Along each lower side of a 560 kg machine's frame runs a rail, 120 a year, which bears half the weight, 2.75 kN. Steel posts of 25 x 25 x 2.5 mm square tube rise at both ends, 1437 mm over their outer faces, and a third stands on top at 953 to 978 mm from the rear; further rails join the posts higher up. A 5 mm floor plate meets the inner side, flush with the underside, and two feet support the rail from below. Earthquake brackets or their covers are screwed to the outer side with M5 screws at 41, 99, 1341 and 1399 mm from the rear, 10 mm above the underside, and one more M5 screw goes in at 722 mm; left and right side have the same pattern.

This rail closes the frame at the bottom and takes screws from outside, where no nut can be reached. I saw it from the posts' own 25 x 25 x 2.5 mm S235 tube; it is welded in and powder-coated with the frame.

Both ends are mitred at 45°, with the full 1437 mm on the underside and 1387 mm on top. Each mitre meets its post's all round, so no tube end stays open to dirt. Posts and upper rails make closed panels with this one, so it does not carry the middle post's load alone.

The 2.5 mm wall gives an M5 thread 2.5 / 0.8 = 3 turns. The screw pattern is not symmetrical: it begins 41 mm from the rear and ends 38 mm from the front. A rail turned end for end would therefore not fit the other side. I drill through both side walls instead, and one piece serves left and right. The inner holes lie clear above the floor plate.

The model, in build123d:

```python
"""Bottom rail, drawn upside down: x runs from the rear, z = 0 is the tube's middle, and +z points to the floor."""

from build123d import *

TUBE, TUBE_WALL, TUBE_R = 25, 2.5, 2.5  # one wall gives an M5 screw three turns, which yield at 4 kN: tighten to 2 N m
FRAME_L = 1437
FRAME_Z0 = 62
XY, YZ = Plane.XY, Plane.YZ
XZ = Plane.XZ  # its normal is -y
CUT = Mode.SUBTRACT
CENTRE = [(0, 0)]


def plate(length, width, w0, w1, r=0, at=CENTRE, on=XY, mode=Mode.ADD):
    """Rectangles about the given points, extruded from w0 to w1."""
    with BuildSketch(on.offset(min(w0, w1))) as sketch:
        with Locations(*at):
            if r:
                RectangleRounded(length, width, r)
            else:
                Rectangle(length, width)
    extrude(sketch.sketch, abs(w1 - w0), dir=on.z_dir, mode=mode)


def disc(d, w0, w1, at=CENTRE, on=XY, mode=Mode.ADD):
    """Circles about the given points, extruded from w0 to w1."""
    with BuildSketch(on.offset(min(w0, w1))) as sketch:
        with Locations(*at):
            Circle(d / 2)
    extrude(sketch.sketch, abs(w1 - w0), dir=on.z_dir, mode=mode)


def holes(d, w0, w1, at=CENTRE, on=XY):
    disc(d, w0, w1, at, on, CUT)


def outline(points, on=XY, r=0, grow=0):
    """A closed polygon with corners of radius r, grown all round."""
    with BuildSketch(on) as sketch:
        with BuildLine():
            Polyline(*points, close=True)
        make_face()
        if r:
            fillet(sketch.vertices(), r)
        if grow:
            offset(amount=grow)
    return sketch.sketch


def prism(points, w0, w1, r=0, grow=0, on=XY, mode=Mode.ADD):
    extrude(outline(points, on.offset(w0), r, grow), w1 - w0, dir=on.z_dir, mode=mode)


SILL_SCREW_X, SILL_SCREW_Z = (41, 99, 722, 1341, 1399), 72


def tube_section(width, height, w0, w1):
    """Rectangular tube along x."""
    plate(width, height, w0, w1, TUBE_R, on=YZ)
    plate(width - 2 * TUBE_WALL, height - 2 * TUBE_WALL, w0, w1, on=YZ, mode=CUT)


def mitred_tube(length):
    """Square tube along x, long on its upper side and mitred at both ends."""
    tube_section(TUBE, TUBE, 0, length)
    h = TUBE / 2
    prism([(0, h), (TUBE, -h), (length - TUBE, -h), (length, h)], -TUBE, TUBE, on=XZ, mode=Mode.INTERSECT)


with BuildPart() as part:
    mitred_tube(FRAME_L)
    holes(5, -TUBE, TUBE, [(x, FRAME_Z0 + TUBE / 2 - SILL_SCREW_Z) for x in SILL_SCREW_X], XZ)

result = part.part
```
